One side of a toy shopping trolley, 10,000 a year, joins everything else and meets children's hands. With y back from mid-wheelbase and z up from the floor, its inner face takes a 23.5 mm bar at (90, 487) and 19.5 mm bars at (±136.8, 108), all reaching 7 mm in, with pilots for 4 mm screws 5 and 3 mm above centre; 6 mm panels, their edges rounded to 1.5 mm, reaching 4.75 mm in, one level with its top at z 167 from y −152 to 80, three standing on it at y −146, −90 and 72, 100, 131 and 178 high; and 7.9 mm rods dropped in from above to (−75, 332) and (50, 344). Wheels turn outside it at (±153, 51.5) on 8 mm sleeves 30 mm long, which also span 18 mm of hub, washer and play, and a child's step puts up to 200 N on a tyre 24 mm outside the inner face.

The sleeve leaves 30 − 18 = 12 mm for this piece, so I rout it from 12 mm plywood, whose crossed layers suit legs and an arm that run different ways. The step acts 18 mm from the leg's middle, and a snug 8 mm bore through the full thickness takes it at about 21 MPa.

Sockets are 7 mm deep, 0.5 mm wider than their bars and chamfered 1 mm to lead them in. Countersunk 4.5 mm holes for the screws come from outside. Grooves are 6.6 mm wide and 5 mm deep, leaving 7 mm of wood. The cutter leaves round ends, so they run 1.5 to 2 mm past the panels, or the panels' corners would jam.

The rods lie in notches 9 mm wide and about 10 mm deep, open at the top. For children's hands the outline's corners have at least 4 mm radius and its edges 1.5 mm. White paint finishes it.

The part in CadQuery (millimetres):

```python
"""Right frame. The inner face lies on z = 0; x is the brief's y (back) and y is its z (up)."""

import math
import cadquery as cq

FRAME_T = 12
EASE = 1.5  # edge radius of frames and panels
SOCKET_DEPTH, GROOVE_DEPTH = 7, 5  # the bars find their sockets before the panels meet their grooves
LEAD_IN = 1  # at the sockets' mouths
AXLE_Y, AXLE_Z = 153, 51.5
LEG_W, LEG_L, LEG_LEAN = 56, 150, 16
TUB_R, TUB_Z = 97, 218
TUB_Y = (-85, 45)  # centres of nose and tail
DECK = [(70, 300), (70, 350), (30, 350), (-8, 396), (-52, 338), (-100, 338), (-112, 300)]
DECK_R = [0, 0, 20, 30, 25, 18, 0]
ARM_W, ARM_L, ARM_LEAN = 44, 220, 6
BLEND_R, CORNER_R = 40, 4
NOTCH_W, NOTCH_L = 9, 60
HANDLE_D, HANDLE_AT = 24, (90, 487)  # well ahead of the rear axle, against tipping
BAR_D, BAR_Z = 20, 108
BAR_Y = AXLE_Y - (BAR_Z - AXLE_Z) * math.tan(math.radians(LEG_LEAN))
SOCKETS = [(HANDLE_AT, HANDLE_D), ((-BAR_Y, BAR_Z), BAR_D), ((BAR_Y, BAR_Z), BAR_D)]
SCREW_HEAD = 8
SCREW_HOLE = 4.5
SCREW_INSET = 7  # from the top of its socket: off the axis, it keys the bar against turning
SCREWS = [(y, z + diameter / 2 - SCREW_INSET) for (y, z), diameter in SOCKETS]
PANEL_T = 6
GROOVE_W = PANEL_T + 0.6  # play for paint and the plywood's scatter
FLOOR_RUNOUT, UPRIGHT_RUNOUT = 2, 1.5  # of a groove's round end past its panel
FLOOR_Z = 167  # its upper face
FLOOR_Y = (-152, 80)
FRONT_Y, FRONT_H = -146, 100
DIVIDER_Y, DIVIDER_H = -90, 131
REAR_Y, REAR_H = 72, 178
UPRIGHTS = [(FRONT_Y, FRONT_H), (DIVIDER_Y, DIVIDER_H), (REAR_Y, REAR_H)]
SLEEVE_D = 8
AXLE_HOLE = SLEEVE_D  # snug: the sleeve goes right through the leg, which bears it without a clamp
RODS = [(-75, 332), (50, 344)]
BALL_HOLE = 8
ROD_D = BALL_HOLE - 0.1


def sharp_corners(outline):
    """The vertices at which an outline is not smooth."""
    def smooth(vertex):
        at = vertex.Center()
        a, b = (e.tangentAt(end) for e in outline.Edges() for end in (0, 1)
                if (e.positionAt(end) - at).Length < 1e-3)
        return a.cross(b).Length < 0.01
    return [v for v in outline.Vertices() if not smooth(v)]


def limb(at, angle, length, width):
    """A round-ended bar that starts at a point and runs off at an angle."""
    return (
        cq.Workplane("XY")
        .center(length / 2, 0)
        .slot2D(length + width, width)
        .extrude(FRAME_T)
        .rotate((0, 0, 0), (0, 0, 1), angle)
        .translate((*at, 0))
    )


def plate(outline):
    return cq.Workplane("XY").add(outline).toPending().extrude(FRAME_T)


def frame_blank():
    # the deck that carries the bag
    deck = cq.Workplane("XY").polyline(DECK).close().extrude(FRAME_T)
    for (y, z), radius in zip(DECK, DECK_R):
        if radius:
            corner = cq.selectors.NearestToPointSelector((y, z, FRAME_T / 2))
            deck = deck.edges(corner).fillet(radius)

    tub = (
        cq.Workplane("XY")
        .center(sum(TUB_Y) / 2, TUB_Z)
        .slot2D(TUB_Y[1] - TUB_Y[0] + 2 * TUB_R, 2 * TUB_R)
        .extrude(FRAME_T)
    )
    # the rail between the legs
    rail = cq.Workplane("XY").center(0, TUB_Z - TUB_R / 2).rect(2 * BAR_Y, TUB_R).extrude(FRAME_T)

    blank = deck.union(tub).union(rail)
    for end in (-1, 1):  # legs
        blank = blank.union(limb((end * AXLE_Y, AXLE_Z), 90 + end * LEG_LEAN, LEG_L, LEG_W))
    blank = blank.union(limb(HANDLE_AT, -90 - ARM_LEAN, ARM_L, ARM_W))

    outline = blank.faces("<Z").val().outerWire()
    blends = [v for v in sharp_corners(outline) if v.X > REAR_Y or v.Y < BAR_Z + BAR_D]  # back and arch
    blank = plate(outline.fillet2D(BLEND_R, blends))

    notches = (
        cq.Workplane("XY")
        .pushPoints([(y, z - ROD_D / 2 + NOTCH_L / 2) for y, z in RODS])
        .slot2D(NOTCH_L, NOTCH_W, 90)
        .extrude(FRAME_T)
    )
    outline = blank.cut(notches).faces("<Z").val().outerWire()
    return plate(outline.fillet2D(CORNER_R, sharp_corners(outline)))


def grooves():
    """Centre-line ends of the stopped grooves; the upright ones run into the floor's."""
    short, under = GROOVE_W / 2 - FLOOR_RUNOUT, GROOVE_W / 2 - UPRIGHT_RUNOUT
    level = FLOOR_Z - PANEL_T + GROOVE_W / 2  # the floor lies on its groove's lower wall
    floor = ((FLOOR_Y[0] + short, level), (FLOOR_Y[1] - short, level))
    return [floor] + [((y, FLOOR_Z), (y, FLOOR_Z + high - under)) for y, high in UPRIGHTS]


frame = frame_blank().faces("|Z").edges().fillet(EASE)

for start, end in grooves():
    angle = math.degrees(math.atan2(end[1] - start[1], end[0] - start[0]))
    frame = frame.cut(
        cq.Workplane("XY")
        .center((start[0] + end[0]) / 2, (start[1] + end[1]) / 2)
        .slot2D(math.dist(start, end) + GROOVE_W, GROOVE_W, angle)
        .extrude(GROOVE_DEPTH)
    )

for at, diameter in SOCKETS:
    frame = frame.cut(cq.Workplane("XY").center(*at).circle(diameter / 2).extrude(SOCKET_DEPTH))
    frame = frame.edges(cq.selectors.NearestToPointSelector((*at, 0))).chamfer(LEAD_IN)

outside = cq.Workplane("XY", origin=(0, 0, FRAME_T))
frame = (
    frame.copyWorkplane(outside)
    .pushPoints(SCREWS)
    .cskHole(SCREW_HOLE, SCREW_HEAD, 90)
)
frame = (
    frame.copyWorkplane(outside)
    .pushPoints([(y, AXLE_Z) for y in (-AXLE_Y, AXLE_Y)])
    .hole(AXLE_HOLE)
)

result = frame
```
